- Underside of a drone's front folding arm; 200,000 a year.
- Datum: hinge axis; x toward the rotor, z 0 where the upper half meets it, mm.
- Hinge post 4.9 to 5.0 across, below z −0.7.
- A spring nose, radius 1.0, presses on the root at 121.5° from x, on one side with the arm open, on the other folded. It must hold both positions.
- Stops touch the flanks, 4.7 off x, z −4.75 to −2.
- Motor 7×20 along x, front face x 35.5, giving off 0.6 W; pinion 3.4 across to x 38.6.
- Bush 3.0×1.6 at x 40.5, flange underside z −3; 1.5 shaft through it.
- Upper half: pegs 1.2×1.6 at (36.8, ±3.95); 1.4 screw from above at x 12.1, tip z −3; 1.4×5 screw from below at x 46.2.
- Lift 0.38 N at the rotor.
- Table at z −8.4.

Splitting the arm on the motor's axis lets the whole bay draw from a plain mould. ABS walls of 1.12 are ample for 0.38 N of lift.

Two ribs cradle the motor on a 6.91 bore. Closing the arm squeezes the 7.0 can there, so it needs no glue. Six swept vents in each long edge let the heat out. The bush presses into a 2.96 bore with a chamfered mouth.

The root is round, 9.4 across, with a 5.1 eye for the post. Two V notches in it, at 120° each side of x, hold the spring's nose. They lie 1.5° past the stops, so the nose rests on a flank and keeps pressing the arm home. The pegs enter 1.35 holes, one screw bites in a 1.1 pilot, and the other's head is sunk in the pod.

CAD program (FreeCAD, mm):

```python
"""Lower arm half."""

import math
import FreeCAD as App
import Part
from FreeCAD import Vector

DRAFT = 1.0
RIB_DRAFT = 0.5
WALL = 1.0
LEAD_IN = 0.3  # chamfer at the mouth of a fit and on the end that enters it
SCREW_PILOT = 1.1
SCREW_CLEAR = 1.6
SCREW_WELL = 2.9
SCREW_BOSS = 3.2
ARM_LENGTH = 40.5  # hinge to rotor
FOLD = {-1: 117, 1: 108}  # front, rear
PRESS = 0.04
CRUSH = 0.09
PLAY = 0.2
POST_D = 5.0
DETENT_ANGLE = {end: 180 - fold / 2 for end, fold in FOLD.items()}  # of the nose, from the arm's direction, open and folded
DETENT_OVER = 1.5  # each notch lies this far past its stop, so the nose rests on a flank and presses the arm home
DETENT_DEPTH = 0.5
DETENT_FLANK = 40
DETENT_NOSE = 2.0
ARM_WIDTH, ARM_HALF, ARM_WALL, ARM_EDGE = 9.4, 4.75, 1.12, 0.3
POD_PLAN = [(-6.1, 4.5, 0), (-4.3, 5.5, 0.6), (3.2, 5.5, 0.6), (9.2, 0, 0.6)]  # from the rotor axis
POD_BOTTOM = -5.7
POD_SHOULDER = 4.2
POD_FOOT_PLAN, POD_FOOT_BEVEL = [(-8.1, 0, 0), (-4.1, 5.2, 0), (3.0, 5.2, 0), (8.7, 0, 0)], 0.8  # arrowhead underneath
POD_SLOTS, POD_SLOT_WIDTH, POD_SLOT_HALF = [(1.3, 2.4), (3.2, 0.7)], 0.9, 2.2  # each: way from the pod's shoulder, depth
PINION_ROOM, HUB_ROOM_D, HUB_ROOM_X = 4.4, 8.0, 3.2
POD_PEG_AT = (-3.7, 3.95)
POD_PEG_HOLE = 1.35
POD_PEG_LENGTH = 1.6
POD_SCREW_X, POD_SCREW_Z = 5.7, -1.4
ARM_SCREW_X = 12.1
LOW_VENTS = dict(first=19.2, pitch=2.3, count=6, width=1.2, reach=2.3, depth=2.2)
VENT_SWEEP = 25
LOWER_EYE = POST_D + 0.1
MOTOR_D = 7
MOTOR_LENGTH = 20
MOTOR_X = 35.5  # front face of the can
SADDLES_X = (16.6, 33.4)
BUSH_D = 3.0
BUSH_LENGTH = 1.6
BUSH_SEAT_Z, BUSH_BOSS = (-3.0, 3.3), 5.2
SHAFT_D = 1.5
DOWN = Vector(0, 0, -1)


def both_sides(half):
    return [*half, *[(x, -y, r) for x, y, r in half[::-1] if y]]


def on_side(corners, side, end=1):
    return [(end * x, side * y, r) for x, y, r in corners]


def rectangle(x0, x1, y0, y1, radius=0):
    return [(x0, y0, radius), (x1, y0, radius), (x1, y1, radius), (x0, y1, radius)]


def outline(corners, z=0, grow=0):
    """The level wire through rounded corners, moved outward by grow."""
    points = [Vector(x, y, z) for x, y, _ in corners]
    radii = [r for _, _, r in corners]
    if sum(a.cross(b).z for a, b in zip(points, points[1:] + points[:1])) < 0:
        points, radii = points[::-1], radii[::-1]
    bends = []
    for before, point, after, radius in zip(points[-1:] + points, points, points[1:] + points[:1], radii):
        a, b = (point - before).normalize(), (after - point).normalize()
        turn = math.atan2(a.cross(b).z, a.dot(b))
        point = point + Vector(a.y + b.y, -a.x - b.x, 0) * (grow / (1 + a.dot(b)))
        radius = max(radius + math.copysign(1, turn) * grow, 0) if radius else 0
        run = radius * math.tan(abs(turn) / 2)
        crest = point + (b - a).normalize() * (radius / math.cos(turn / 2) - radius) if radius else None
        bends.append((point - a * run, crest, point + b * run))

    def meet(one, other):
        return (other[0] - one[2]).Length < 1e-6

    edges = []
    for previous, bend, following in zip(bends[-1:] + bends, bends, bends[1:] + bends[:1]):
        start, crest, end = bend
        if crest is not None:
            # Two quarter rounds that meet are one half round
            if following[1] is not None and meet(bend, following):
                edges.append(Part.Arc(start, end, following[2]).toShape())
            elif previous[1] is None or not meet(previous, bend):
                edges.append(Part.Arc(start, crest, end).toShape())
        if not meet(bend, following):
            edges.append(Part.LineSegment(end, following[0]).toShape())
    return Part.Wire(edges)


def drafted(corners, start, to, draft=DRAFT):
    """A plan raised from one height to another. It narrows by the draft on the way, or widens if that is negative."""
    taper = abs(to - start) * math.tan(math.radians(draft))
    return Part.makeLoft([outline(corners, start), outline(corners, to, -taper)], True, True)


def stud(x, y, d, start, to, draft=RIB_DRAFT):
    """A drafted round boss or core pin, d across where it starts."""
    taper = abs(to - start) * math.tan(math.radians(draft))
    return Part.makeCone(d / 2, d / 2 - taper, abs(to - start), Vector(x, y, start), Vector(0, 0, to - start))


def lead_in(x, y, d, z, way, size=LEAD_IN):
    """The chamfer at the mouth of a bore that runs from z up (1) or down (-1)."""
    return stud(x, y, d + 2 * size, z, z + way * (size + 0.1), 45)


def polar(radius, angle):
    return Vector(radius * math.cos(math.radians(angle)), radius * math.sin(math.radians(angle)), 0)


def at_rotor(corners):
    return [(ARM_LENGTH + x, y, r) for x, y, r in corners]


def bottom_edges(solid):
    """The edges of the underside, sorted along x."""
    low = min(e.CenterOfMass.z for e in solid.Edges)
    return sorted([e for e in solid.Edges if e.CenterOfMass.z < low + 1e-4], key=lambda e: e.CenterOfMass.x)


def beam(top):
    """The box of an arm half with its round root, from the split line to top."""
    half = ARM_WIDTH / 2
    return drafted(both_sides([(-half, half, half), (ARM_LENGTH - 3.5, half, 0)]), 0, top)


def arm_room(start):
    """The inside of the lower half: motor bay, pinion room, hub room."""
    half, depth = ARM_WIDTH / 2 - ARM_WALL, ARM_WALL - ARM_HALF
    bay = [(start, half, 1), (MOTOR_X + 0.05, half, 0)]
    neck = rectangle(MOTOR_X - 1, ARM_LENGTH - 2, -PINION_ROOM / 2, PINION_ROOM / 2)
    radius = HUB_ROOM_D / 2
    pod = both_sides(at_rotor([(-radius, radius, radius), (HUB_ROOM_X, radius, 2.4)]))
    return [
        drafted(both_sides(bay), 0, depth, RIB_DRAFT),
        drafted(neck, 0, depth, RIB_DRAFT),
        drafted(pod, 0, POD_BOTTOM + ARM_WALL, RIB_DRAFT),
    ]


def saddles(way):
    """Ribs that clamp the motor's can, and the stop behind it."""
    can = Part.makeCylinder((MOTOR_D - CRUSH) / 2, MOTOR_LENGTH + 2, Vector(MOTOR_X - MOTOR_LENGTH - 1, 0, 0), Vector(1, 0, 0))
    ribs = []
    for x in SADDLES_X:
        ribs.append(drafted(rectangle(x, x + 1.2, -4, 4), way * 1.6, way * (ARM_HALF - 0.5), -RIB_DRAFT).cut(can))
    back = MOTOR_X - MOTOR_LENGTH - PLAY
    ribs.append(drafted(rectangle(back - WALL, back, -1.5, 1.5), way * 2.0, way * (ARM_HALF - 0.5), -RIB_DRAFT))
    return ribs


def vents(way, first, pitch, count, width, reach, depth):
    """Swept slots through both long edges of an arm half."""
    inner, outer = ARM_WIDTH / 2 - reach, ARM_WIDTH / 2 + 0.5
    sweep = -way * (outer - inner) * math.tan(math.radians(VENT_SWEEP))
    slots = []
    for i in range(count):
        x = first + i * pitch
        plan = [(x + sweep - width / 2, inner, 0), (x + sweep + width / 2, inner, 0), (x + width / 2, outer, 0), (x - width / 2, outer, 0)]
        slots += [drafted(on_side(plan, side), way * (ARM_HALF - depth), way * (ARM_HALF + 0.5), -RIB_DRAFT) for side in (1, -1)]
    return slots


def pod_slots(way):
    """Two upright slots in each nose face of the pod, open to the split line."""
    shoulder, tip = [Vector(x, y, 0) for x, y, _ in at_rotor(POD_PLAN[2:])]
    along = (tip - shoulder).normalize()
    inward = Vector(along.y, -along.x, 0)
    slots = []
    for place, depth in POD_SLOTS:
        points = [shoulder + along * s + inward * t for s, t, _ in rectangle(place - POD_SLOT_WIDTH / 2, place + POD_SLOT_WIDTH / 2, -0.3, depth)]
        slots += [drafted(on_side([(p.x, p.y, 0) for p in points], side), 0, way * POD_SLOT_HALF) for side in (1, -1)]
    return slots


def pod_pegs():
    return [Vector(ARM_LENGTH + POD_PEG_AT[0], side * POD_PEG_AT[1], 0) for side in (1, -1)]


def detent_notch(angle):
    """A V in the arm's root. Its flank holds the spring's nose DETENT_DEPTH deep when the arm is on its stop."""
    flank, nose = math.radians(DETENT_FLANK), polar(ARM_WIDTH / 2 - DETENT_DEPTH + DETENT_NOSE / 2, DETENT_OVER)
    apex = nose.x - DETENT_NOSE / 2 / math.cos(flank) - nose.y * math.tan(flank)
    corners = [(apex, 0, DETENT_NOSE / 4), (apex + 2, 2 / math.tan(flank), 0), (apex + 2, -2 / math.tan(flank), 0)]
    return drafted(corners, 0, -ARM_HALF, -RIB_DRAFT).rotated(Vector(0, 0, 0), Vector(0, 0, 1), angle)


end = -1

seat = BUSH_SEAT_Z[0]
half = beam(-ARM_HALF)
half = half.makeChamfer(ARM_EDGE, bottom_edges(half))
half = half.fuse(drafted(both_sides(at_rotor(POD_PLAN)), 0, -ARM_HALF)).removeSplitter()
foot = drafted(both_sides(at_rotor(POD_FOOT_PLAN)), -POD_SHOULDER, POD_BOTTOM)
foot = foot.makeChamfer(POD_FOOT_BEVEL, bottom_edges(foot)[:2])
foot = foot.makeChamfer(ARM_EDGE, bottom_edges(foot)[2:])
half = half.fuse(foot).removeSplitter()
half = half.cut(arm_room(POST_D / 2 + 1.6)).removeSplitter()
half = half.fuse(saddles(-1)).removeSplitter()
half = half.cut(vents(-1, **LOW_VENTS) + pod_slots(-1))

# Eye on the post, with the two notches of the detent
half = half.cut(stud(0, 0, LOWER_EYE, 0, -ARM_HALF, -RIB_DRAFT))
half = half.cut(lead_in(0, 0, LOWER_EYE + 0.1, -ARM_HALF, 1))
half = half.cut([detent_notch(side * (DETENT_ANGLE[end] - DETENT_OVER)) for side in (1, -1)])

# Seat of the lower bush
half = half.fuse(stud(ARM_LENGTH, 0, BUSH_BOSS, seat, POD_BOTTOM + 0.5, -DRAFT)).removeSplitter()
half = half.cut(Part.makeCylinder((BUSH_D - PRESS) / 2, BUSH_LENGTH + 0.1, Vector(ARM_LENGTH, 0, seat), DOWN))
half = half.cut(Part.makeCylinder(SHAFT_D / 2 + 0.1, 5, Vector(ARM_LENGTH, 0, seat), DOWN))
half = half.cut(lead_in(ARM_LENGTH, 0, BUSH_D - PRESS, seat, -1))

# Screws and pegs
half = half.fuse(stud(ARM_SCREW_X, 0, SCREW_BOSS, 0, 0.5 - ARM_HALF, -RIB_DRAFT)).removeSplitter()
half = half.cut(stud(ARM_SCREW_X, 0, SCREW_PILOT, 0, ARM_WALL - ARM_HALF))
half = half.cut(lead_in(ARM_SCREW_X, 0, SCREW_PILOT, 0, -1))
half = half.cut(stud(ARM_LENGTH + POD_SCREW_X, 0, SCREW_WELL, POD_SCREW_Z, POD_BOTTOM, -RIB_DRAFT))
half = half.cut(Part.makeCylinder(SCREW_CLEAR / 2, 2, Vector(ARM_LENGTH + POD_SCREW_X, 0, 0), DOWN))
half = half.cut([Part.makeCylinder(POD_PEG_HOLE / 2, POD_PEG_LENGTH + 0.4, peg, DOWN) for peg in pod_pegs()])

result = half.removeSplitter()
Part.show(result)
```
